Closes the battery bay under a pupil's control unit, and opens without a tool.

- Datum: the middle of the bay's opening, in the unit's underside; x to the rear, z up.
- The opening is 92.4 x 67.4 mm with small corner radii. Ribs inside it end at z = 2.
- Six AA cells, 0.14 kg together, lie just above z = 2.
- Rear wall, inner face at x = 46: two windows 8.6 mm wide at y = -16 and 16, from z = 1.9 to 3.9.
- Front: a pocket 12.5 mm wide, its roof at z = 17.5. Its outer wall is at x = -50.4, with a window from z = 6.5 to 10. This wall ends at z = 4.5; below that the pocket is open to the front. The cell holder ends at x = -44.8.
- Opened some hundred times, and sometimes dropped.
- 5,000 a year.

The rear windows suggest hooks and the front pocket a latch, so the door hooks in behind and swings up. The plate is 91.6 x 66.6 x 2 mm: it fills the space below the cells and rests on the ribs. Two tongues, 8 mm wide and 1.4 mm thick, enter the rear windows. Their upper edge is chamfered for the swing.

The latch has to give 0.7 mm to pass the sill. A straight leg 1.2 mm thick, bending over the 4.6 mm between plate and barb, would strain 1.5 x 1.2 x 0.7 / 4.6² = 6 %, too much for ABS. I fold it into a U that rises to z = 15.7. Both legs and the bow then share the bending. A 30° lead carries the barb over the sill, and its flat underside holds the door. The free leg ends at the underside, where a thumb can press it back.

Plate, tongues and spring are moulded in one piece. The spring narrows upward by 3° a side, so that the mould's halves can part along it.

CAD program (FreeCAD, mm):

```python
"""Brick door. Hooked in at the rear and swung up until its clip catches; a thumb on the clip's free leg lets it go."""

import math
import FreeCAD as App
import Part
from FreeCAD import Vector

DRAFT = 0.6
SHUT_OFF = 3  # lean of the clip's sides, along which the mould's halves shut on each other
BRICK_L = 112
BRICK_W = 72
BRICK_BODY = 97
BRICK_WALL = 2
BRICK_DECK = 19.5
TONGUE_Y, TONGUE_W, TONGUE_T, TONGUE_X = 16, 8, 1.4, (43.5, 47.6)  # they hook the door into the case's rear wall
CLIP_W, CLIP_T, CLIP_R, CLIP_X, CLIP_Z = 12, 1.2, 1, -47.5, 13.5  # the door's U spring, about the middle of its bow
CLIP_CATCH = 0.7
CLIP_LEAD = 30
SILL_X = -50.4
SILL_Z = 6.5
SLOPE = math.tan(math.radians(DRAFT))
BAY_ROOF = BRICK_DECK - BRICK_WALL
BAY_L, BAY_W, BAY_CORNER = BRICK_BODY - 5, BRICK_W - 5, 1.4
CLIP_SPREAD = 0.3  # of the free leg, from the bow down; the other has half of it
CLIP_FACE = CLIP_X - CLIP_R - CLIP_T - CLIP_SPREAD
BARB_Z = SILL_Z + 0.1


def arched(radius, points):
    """A half round about the middle of the bow, closed below through the (x, z) points, from its +x end to its -x end."""
    left = Vector(CLIP_X - radius, -CLIP_W, CLIP_Z)
    top = Vector(CLIP_X, -CLIP_W, CLIP_Z + radius)
    right = Vector(CLIP_X + radius, -CLIP_W, CLIP_Z)
    arc = Part.Arc(left, top, right).toShape()
    legs = Part.makePolygon([right] + [Vector(x, -CLIP_W, z) for x, z in points] + [left])
    return Part.Face(Part.Wire([arc] + legs.Edges)).extrude(Vector(0, 2 * CLIP_W, 0))


def clip_gap():
    """Between the legs of the door's clip."""
    return arched(CLIP_R, [(CLIP_X + CLIP_R + CLIP_SPREAD / 2, 0), (CLIP_X - CLIP_R - CLIP_SPREAD, 0)])


def clip_taper():
    """The clip narrows toward its bow."""
    x, low = -BRICK_L / 2, CLIP_W / 2
    high = low - BAY_ROOF * math.tan(math.radians(SHUT_OFF))
    profile = Part.makePolygon([Vector(x, -low, 0), Vector(x, low, 0), Vector(x, high, BAY_ROOF),
                                Vector(x, -high, BAY_ROOF), Vector(x, -low, 0)])
    return Part.Face(profile).extrude(Vector(BRICK_L, 0, 0))


bow, tip = CLIP_R + CLIP_T, SILL_X - CLIP_CATCH
lead = (CLIP_FACE - tip) / math.tan(math.radians(CLIP_LEAD))
clip = arched(bow, [(CLIP_X + bow + CLIP_SPREAD / 2, 0), (CLIP_FACE + BARB_Z * SLOPE, 0), (CLIP_FACE, BARB_Z),
                    (tip, BARB_Z), (tip, BARB_Z + 0.5), (CLIP_FACE, BARB_Z + 0.5 + lead)])
clip = clip.cut(clip_gap()).common(clip_taper())

length, width = BAY_L - 0.4, BAY_W - 0.4
plate = Part.makeBox(length, width, BRICK_WALL, Vector(-length / 2, -width / 2, 0))
corners = [e for e in plate.Edges if e.BoundBox.ZLength > BRICK_WALL / 2]
plate = plate.makeFillet(BAY_CORNER - 0.2, corners)

tongues = [Part.makeBox(TONGUE_X[1] - TONGUE_X[0], TONGUE_W, TONGUE_T,
                        Vector(TONGUE_X[0], side * TONGUE_Y - TONGUE_W / 2, BRICK_WALL)) for side in (-1, 1)]
part = plate.multiFuse([clip] + tongues).removeSplitter()
tips = [e for e in part.Edges
        if abs(e.CenterOfMass.x - TONGUE_X[1]) < 0.01 and abs(e.CenterOfMass.z - BRICK_WALL - TONGUE_T) < 0.01]
part = part.makeChamfer(0.5, tips)

result = part
Part.show(result)
```
